The plastic front and rear shells of a delivery robot meet in an upright seam on each flank. This part backs that seam from a floor plate to a roof plate 661 mm higher, and holds the rear shell's hooks. Heights count from the floor plate, distances from the robot's centre line. The shells' inner faces lie 262 mm out at the floor, 255 at 261 mm up, 226 at 541 and about 206 at the roof. Five hooks a side, 7 mm wide and 1.6 mm thick, point forward at 31, 181, 331, 481 and 631 mm up, their outer edges 4 mm inside the shell. M4 fixing points lie at 228 and 246 mm in the floor, and at 174 and 192 mm in the roof, 16 mm to one side of the part's plane. A push of 150 N at mid-height tips the robot. 4,000 a year.

The push comes from the side, so I set a sheet on edge behind the seam, where its width resists. It is 3 mm 5052-H32, laser cut, and its outer edge follows the shells 0.5 mm inside them.

Slots of 8.5 × 5 mm take the hooks with room for moulding tolerance. They weaken the fin, which is therefore about 42 mm wide at mid-height; some 30 mm remain inboard of the slot. The moment is 150 × 661/4 = 24.8 N m, and 3 × 30.4²/6 = 462 mm³ gives 54 MPa. That is safe for this alloy.

A foot, 36 mm wide, is bent at each end, both to the same side. Turned half round, the same part fits the other flank, so one drawing covers all 4,000. The lower foot has clearance holes for screws into the floor. The upper one carries clinch nuts, since the roof is screwed down from above.

The part in CadQuery (millimetres):

```python
"""Seam stay. A fin from floor to roof, whose edge backs the shells at their seam and whose slots take the rear shell's hooks. Drawn for the left side, on y = 0; z counts from the ground, and the floor plate's top lies at z = 259."""

import math
import cadquery as cq

BODY_ROWS = ((240, 265, 258, 258), (380, 266, 254, 249), (520, 258, 246, 240), (660, 245, 236, 231), (800, 229, 226, 222), (940, 206, 214, 213))
BODY_FULL = (4, 4.5)
WALL = 3
DRAFT = 1
FLOOR_Z, FLOOR_T = 256, 3
FLOOR_TOP = FLOOR_Z + FLOOR_T
ROOF_Z = 920
STAY_Y, STAY_T, STAY_W, STAY_GAP, STAY_FOOT, STAY_XS = -6.5, 3, 36, 0.5, 24, (220, 166)  # a fin behind each seam; the inner edges of its two feet
HOOK_ZS = (290, 440, 590, 740, 890)
HOOK_W = 7
HOOK_SET = 4
HOOK_SLOT = (8.5, 5)


def half_plan(z, half, depth, full, inset=0.0, lean=0.0):
    """Points of half a rounded square, from +x to -x, moved inward by inset; lean is the draft from its ends."""
    points = []
    for k in range(17):
        c, s = math.cos(k * math.pi / 16), math.sin(k * math.pi / 16)
        r = (abs(c) ** full + s ** full) ** (-1 / full)
        u, v = r * c, r * s
        normal = cq.Vector(math.copysign(abs(u) ** (full - 1), u) / half, v ** (full - 1) / abs(depth), 0).normalized()
        x = (half - lean * abs(depth) * v) * u - inset * normal.x
        y = math.copysign(abs(depth) * v - inset * normal.y, depth)
        points.append(cq.Vector(x, y, z))
    return points


def plan(z, half, front, back, full, inset=0.0, lean=DRAFT):
    """The outline at height z."""
    edges, slope = [], math.tan(math.radians(lean))
    for way, depth, power in ((-1, front, full[0]), (1, back, full[1])):
        points = half_plan(z, half, way * depth, power, inset, slope)
        step = depth * math.tan(math.pi / 16) * 0.99
        tangents = [cq.Vector(-slope, k * way, 0) * step for k in (1, -1)]
        edges.append(cq.Edge.makeSpline(points, tangents=tangents, parameters=list(range(17)), scale=False))
    return cq.Wire.assembleEdges(edges)


# The solid inside the body's skin, moved inward by the wall
skin = cq.Solid.makeLoft([plan(*row, BODY_FULL, WALL) for row in BODY_ROWS])


def skin_x(z):
    """Where a ray from inside leaves the skin, at the seam and the height z."""
    ray = cq.Edge.makeLine(cq.Vector(0, STAY_Y, z), cq.Vector(400, STAY_Y, z))
    return max(v.X for v in ray.intersect(skin).Vertices())


def hook_root(z):
    """The inner edge of the seam's hook at the height z."""
    return round(skin_x(z)) - HOOK_SET - HOOK_W


def bend_radius(t):
    return t if t <= 2 else t + 1


def folded_foot(x, root, z, way):
    """A bent foot from the fin's end at root to its outer face at z; way points from that face to the fin."""
    t, r = STAY_T, bend_radius(STAY_T)
    return (
        cq.Workplane("YZ", origin=(x, 0, 0))
        .moveTo(-t / 2, root)
        .lineTo(-t / 2, z + way * (r + t))
        .tangentArcPoint((t / 2 + r, z), relative=False)
        .lineTo(STAY_FOOT, z)
        .lineTo(STAY_FOOT, z + way * t)
        .lineTo(t / 2 + r, z + way * t)
        .tangentArcPoint((t / 2, z + way * (r + t)), relative=False)
        .lineTo(t / 2, root)
        .close()
        .extrude(STAY_W)
    )


CLEAR = {2: 2.4, 3: 3.4, 4: 4.5, 5: 5.5, 6: 6.6, 8: 9}  # clearance holes
CLINCH_HOLE = {3: 4.2, 4: 5.4}

(foot, head), low, high = STAY_XS, FLOOR_TOP + 12, ROOF_Z - 12
heights = [low + 8 + k * (high - low - 16) / 6 for k in range(7)]
edge = [(round(skin_x(z) - STAY_GAP, 1), z) for z in heights]

stay = (
    cq.Workplane("XZ")
    .moveTo(*edge[0])
    .threePointArc(edge[1], edge[2])
    .threePointArc(edge[3], edge[4])
    .threePointArc(edge[5], edge[6])
    .lineTo(head + STAY_W, high)
    .lineTo(head, high)
    .threePointArc((edge[3][0] - STAY_W - 6, heights[3]), (foot, low))
    .lineTo(foot + STAY_W, low)
    .close()
    .extrude(STAY_T / 2, both=True)
)

for x, root, z, way, d in ((foot, low, FLOOR_TOP, 1, CLEAR[4]), (head, high, ROOF_Z, -1, CLINCH_HOLE[4])):
    holes = (
        cq.Workplane("XY", origin=(x, STAY_FOOT - 8, z - STAY_T - 1))
        .pushPoints([(8, 0), (STAY_W - 10, 0)])
        .circle(d / 2)
        .extrude(2 * (STAY_T + 1))
    )
    stay = stay.union(folded_foot(x, root, z, way)).cut(holes)

slots = (
    cq.Workplane("XZ", origin=(0, STAY_T, 0))
    .pushPoints([(hook_root(z) + HOOK_W + 0.4 - HOOK_SLOT[0] / 2, z) for z in HOOK_ZS])
    .rect(*HOOK_SLOT)
    .extrude(2 * STAY_T)
    .edges("|Y")
    .fillet(0.5)
)

result = stay.cut(slots)
```
